Design the hub of a small caster wheel that carries the nose of a robotic mower over lawns, wet and dirty, at 0.4 m/s. The wheel turns on two 608 bearings (22 mm outside, 7 mm wide) with their outer faces 28 mm apart and a 12 mm spacer sleeve between their inner rings; round the hub goes a soft tyre of 100 mm diameter and 28 mm width, which is moulded onto it, and the fork leaves 40 mm. One wheel may have to take the whole nose load of 190 N, and 8,000 hubs are needed a year.

A load of 190 N is light, and the hub lives in wet grass, so I mould it in PBT, which doesn't rust, hardly swells and is tough enough for knocks. A tyre of TPU bonds to it. The form is the same on both sides of its middle plane, where the mould parts.

An 88 mm rim leaves the tyre 6 mm of thickness. Rim, bearing boss and the disc between them are 2.5 to 4 mm thick, so they cool much alike, and six ribs of about 2 mm on each side stiffen the disc. All walls taper toward the open sides to leave the mould.

Moulded seats would shrink out of round, so the two bearing seats are bored afterwards to 21.9 mm, a 0.1 mm press fit, and 7 mm deep. Between them a narrower bore of about 19.5 mm leaves a shoulder for each outer ring and lets the spacer pass.

In PA6, the usual choice for such hubs, the press fit wouldn't last: it takes up about 3% of water from ordinary air and grows by some 0.6%, which is 0.13 mm on a 21.9 mm seat, and wet grass adds to that, so the outer rings would turn in their seats and wear them. PBT grows by only about 0.1%, or 0.02 mm, and keeps some 0.08 mm of the fit.

The model, in OpenSCAD:

```openscad
// Wheel hub.

$fn = 192;

WHEEL_W = 28;
RIM_D = 88;

WHEEL_SEAT = [21.9, 7];  // for two bearings 608, bored after moulding; a press fit that lasts in PBT, not in PA6, which swells

w = WHEEL_W / 2;
rim = RIM_D / 2;
seat = WHEEL_SEAT[0] / 2;
floor_z = w - WHEEL_SEAT[1];

mouth = [[seat + 0.4, w], [seat, w - 0.4]];
half = concat(
    [[rim, 0], [rim - 0.3, w], [rim - 2.8, w], [rim - 3.2, 1.5], [13.8, 1.5], [13.5, w]],
    mouth,
    [[seat, floor_z], [9.8, floor_z], [9.7, 0]]
);

// Rim, web and bearing boss, symmetric about z = 0
module body() {
    lower = [for (i = [len(half) - 2 : -1 : 1]) [half[i][0], -half[i][1]]];
    rotate_extrude()
        polygon(concat(half, lower));
}

// A spoke along +x, tapered toward both faces of the wheel
module spoke(start, end) {
    translate([start, 0, 0])
        rotate([90, 0, 90])
            linear_extrude(height = end - start)
                polygon([[1.2, 0], [0.9, w - 3], [-0.9, w - 3], [-1.2, 0], [-0.9, 3 - w], [0.9, 3 - w]]);
}

module hub() {
    union() {
        body();
        for (k = [0 : 5])
            rotate([0, 0, 60 * k])
                spoke(13, rim - 2);
    }
}

hub();
```
